This part bolts a hand-fed cross slide to a machine table with two M12 or M16 bolts, 185 to 195 mm apart along x, and guides the saddle along y. From the centre of its underside, the way is at z = 55 mm; the saddle's 60 degree male dovetail is 79.92 mm wide there and 10 mm deep, with a 5.5 mm gib on the left pressed by four M5 screws at y = ±17.5 and ±52.5, z = 49.5. The feed screw lies at x = 0, z = 55; its nut, at y = -11, rests 13 mm lower on a 14 mm spigot 10 mm long, held by an M6 x 16 screw from below, and a 44 mm round bearing lug on the screw's axis enters from the front. The crank sweeps 32.3 mm about that axis in front of y = -70. It carries 620 N down and 700 N of feed thrust among chips and oil; 2,000 a year.

The base needs mass, damping and a good sliding face, so it is a cast iron sand casting with its working faces milled and the rest painted. A 200 mm round foot, 15 mm thick, passes under the crank. Its ears have open 18 mm slots and raised pads for the washers.

The pedestal is 126 x 134 mm, which keeps its front at y = -67, behind the crank. A trough 50 mm wide, with its floor at z = 30, clears the bearing lug by 3 mm below. From underneath, a 22 mm high hollow saves iron and leaves 8 mm under the trough; it also gives access to the nut's screw. The nut stands on a round pad at z = 42.

The female dovetail is 11 mm deep, 1 mm more than the male, so the slide rests on its flat ways. Draft is at least 1.5 degrees. Four 6.6 mm holes in the trough bolt the casting down for milling.

The part in FreeCAD (millimetres):

```python
"""Base."""

import FreeCAD as App
import Part
from FreeCAD import Vector
from math import acos, atan2, degrees, hypot, radians, sin, tan

DRAFT = 1.5
CAST_R = 3
BREAK = 0.3
FOOT_D, FOOT_H, EAR_X, EAR_W, EAR_R = 200, 15, 110, 54, 10
PAD_W, PAD_H, PAD_SLOPE = 47, 3, 30
BOLT_SLOT, BOLT_X = 18, 92  # open slots for M16 bolts, or for M12 on 35 mm DIN 6340 washers
SLIDE_W, PEDESTAL_L, BASE_H = 126, 134, 55
HOLLOW_W, HOLLOW_H, BASE_TROUGH_W, BASE_TROUGH = 100, 22, 50, 30
FIXTURE_HOLES = [(x, y) for x in (-12, 12) for y in (-57, 57)]  # in the trough, to bolt the base down for milling
DOVE_ANGLE = 60
DOVE_W = 80
DOVE_H = 10
FLOOR_GAP = 1
GIB_T = 5.5
GIB_GAP = 0.3
GIB_SCREW_D = 5
GIB_PITCH = 35
GIB_Z = -5.5
SPOT_D = 10
SPOT_Y = 60.5
GIB_XS = [GIB_PITCH * (k - 1.5) for k in range(4)]
FLANK = 1 / tan(radians(DOVE_ANGLE))
GIB_RUN = GIB_T / sin(radians(DOVE_ANGLE))
NUT_SEAT = 13
NUT_PAD_D = 26
SPIGOT_D = 14
SPIGOT_L = 10
CAP_HOLE = 6.6
CAP_BORE = 11
CAP_SEAT = 17
Y_NUT = -11

ORIGIN = Vector(0, 0, 0)
Z_AXIS = Vector(0, 0, 1)


def drafted(corners, height, draft):
    """A prism on z = 0 around corner circles (x, y, radius), given counterclockwise, with sides leaning in by draft."""
    normals = []
    for (x1, y1, r1), (x2, y2, r2) in zip(corners, corners[1:] + corners[:1]):
        heading = atan2(y2 - y1, x2 - x1)
        normals.append(degrees(heading - acos((r1 - r2) / hypot(x2 - x1, y2 - y1))))
    wires = []
    for z in (0, height):
        inset = z * tan(radians(draft))
        arcs = [
            Part.makeCircle(r - inset, Vector(x, y, z), Z_AXIS, normals[i - 1], normals[i])
            for i, (x, y, r) in enumerate(corners)
        ]
        edges = []
        for arc, following in zip(arcs, arcs[1:] + arcs[:1]):
            start = arc.valueAt(arc.LastParameter)
            end = following.valueAt(following.FirstParameter)
            edges += [arc, Part.makeLine(start, end)]
        wires.append(Part.Wire(edges))
    return Part.makeLoft(wires, True, True)


def rectangle(width, length, radius):
    """Corner circles of a centred rectangle with round corners."""
    x, y = width / 2 - radius, length / 2 - radius
    return [(x, -y, radius), (x, y, radius), (-x, y, radius), (-x, -y, radius)]


def foot_top_edges(shape, x, y):
    """Edges at the top of the foot whose centres lie within x and y of the middle."""
    found = []
    for edge in shape.Edges:
        centre = edge.CenterOfMass
        if abs(centre.z - FOOT_H) < 0.1 and abs(centre.x) < x and abs(centre.y) < y:
            found.append(edge)
    return found


def trough(width, bottom, top, length):
    """A cast groove along x, open upward, with drafted sides and round corners."""
    lean = (top - bottom) * tan(radians(2 * DRAFT))
    points = [(-width / 2, bottom), (width / 2, bottom), (width / 2 + lean, top), (-width / 2 - lean, top)]
    section = Part.makePolygon([Vector(-length / 2, y, z) for y, z in points + points[:1]])
    groove = Part.Face(section).extrude(Vector(length, 0, 0))
    corners = [
        e for e in groove.Edges
        if abs(e.CenterOfMass.x) < 0.1 and abs(e.CenterOfMass.z - bottom) < 0.1
    ]
    return groove.makeFillet(CAST_R, corners)


def way_cut():
    """The female dovetail along x, below its way at z = 0, with room for the gib and the holes of its screws."""
    depth = DOVE_H + FLOOR_GAP
    near, far = -DOVE_W / 2 - GIB_RUN - GIB_GAP, DOVE_W / 2
    points = [(near, 0), (near - depth * FLANK, -depth), (far + depth * FLANK, -depth), (far, 0)]
    section = Part.makePolygon([Vector(-PEDESTAL_L, y, z) for y, z in points + points[:1]])
    groove = Part.Face(section).extrude(Vector(2 * PEDESTAL_L, 0, 0))
    screws = [Vector(x, -SPOT_Y, GIB_Z) for x in GIB_XS]
    spots = [Part.makeCylinder(SPOT_D / 2, CAST_R, p, Vector(0, -1, 0)) for p in screws]
    holes = [Part.makeCylinder(GIB_SCREW_D / 2, SPOT_Y + near, p, Vector(0, 1, 0)) for p in screws]
    return groove.multiFuse(spots + holes)


def nut_seat():
    """Seat of a feed nut's spigot below z = 0, and the counterbored hole of its screw."""
    points = [
        (0, 0),
        (SPIGOT_D / 2 + BREAK, 0),
        (SPIGOT_D / 2, -BREAK),
        (SPIGOT_D / 2, -SPIGOT_L - 1),
        (CAP_HOLE / 2, -SPIGOT_L - 1),
        (CAP_HOLE / 2, -CAP_SEAT),
        (CAP_BORE / 2, -CAP_SEAT),
        (CAP_BORE / 2, -CAP_SEAT - BASE_H),
        (0, -CAP_SEAT - BASE_H),
    ]
    section = Part.makePolygon([Vector(x, 0, z) for x, z in points + points[:1]])
    return Part.Face(section).revolve(ORIGIN, Z_AXIS, 360)


def hollow():
    """The cored room under the base."""
    room = drafted(rectangle(HOLLOW_W, HOLLOW_W, 4 * CAST_R), HOLLOW_H, 2 * DRAFT)
    return room.makeFillet(2 * CAST_R, [e for e in room.Edges if e.CenterOfMass.z > HOLLOW_H - 0.1])


def base_casting():
    """Foot and pedestal as cast."""
    lean = atan2(EAR_W / 2, EAR_X) + acos(FOOT_D / 2 / hypot(EAR_X, EAR_W / 2))
    x, y = EAR_X - EAR_R, EAR_W / 2 - EAR_R * tan(lean / 2)
    disc = (0, 0, FOOT_D / 2)
    outline = [(x, -y, EAR_R), (x, y, EAR_R), disc, (-x, y, EAR_R), (-x, -y, EAR_R), disc]
    slot_ends = (2 * EAR_X - BOLT_X, BOLT_X)

    pad = drafted([(end, 0, PAD_W / 2) for end in slot_ends], PAD_H, PAD_SLOPE)
    pad = pad.translated(Vector(0, 0, FOOT_H))
    plate = Part.makeBox(4 * EAR_X, 2 * FOOT_D, 2 * FOOT_H, Vector(-2 * EAR_X, -FOOT_D, -FOOT_H))
    foot = plate.multiFuse([pad, pad.rotated(ORIGIN, Z_AXIS, 180)])
    foot = foot.makeFillet(CAST_R - 1, foot_top_edges(foot, 1.5 * EAR_X, PAD_W / 2 + 0.1))
    foot = foot.common(drafted(outline, BASE_H, DRAFT))

    pedestal = drafted(rectangle(SLIDE_W, PEDESTAL_L, CAST_R + 1), BASE_H - FOOT_H, DRAFT)
    pedestal = pedestal.translated(Vector(0, 0, FOOT_H))
    bolt_slot = drafted([(end, 0, BOLT_SLOT / 2) for end in slot_ends], 2 * FOOT_H, -DRAFT)
    nut_pad_h = BASE_H - NUT_SEAT - BASE_TROUGH
    nut_pad_base = Vector(0, Y_NUT, BASE_TROUGH)
    nut_pad = Part.makeCone(
        NUT_PAD_D / 2, NUT_PAD_D / 2 - nut_pad_h * tan(radians(DRAFT)), nut_pad_h, nut_pad_base
    )

    casting = foot.fuse(pedestal).removeSplitter()
    casting = casting.makeFillet(CAST_R, foot_top_edges(casting, SLIDE_W / 2 + 1, PEDESTAL_L / 2 + 1))
    casting = casting.cut(bolt_slot).cut(bolt_slot.rotated(ORIGIN, Z_AXIS, 180))
    casting = casting.cut(trough(BASE_TROUGH_W, BASE_TROUGH, BASE_H, FOOT_D).rotated(ORIGIN, Z_AXIS, 90))
    casting = casting.fuse(nut_pad).removeSplitter()
    pad_edge = min(casting.Edges, key=lambda e: e.CenterOfMass.distanceToPoint(nut_pad_base))
    return casting.makeFillet(CAST_R, [pad_edge])


result = base_casting()
result = result.cut(hollow())
result = result.cut(way_cut().rotated(ORIGIN, Z_AXIS, -90).translated(Vector(0, 0, BASE_H)))
result = result.cut(nut_seat().translated(Vector(0, Y_NUT, BASE_H - NUT_SEAT)))
for x, y in FIXTURE_HOLES:
    result = result.cut(Part.makeCylinder(CAP_HOLE / 2, BASE_H, Vector(x, y, 0)))
result = result.removeSplitter()
Part.show(result)
```
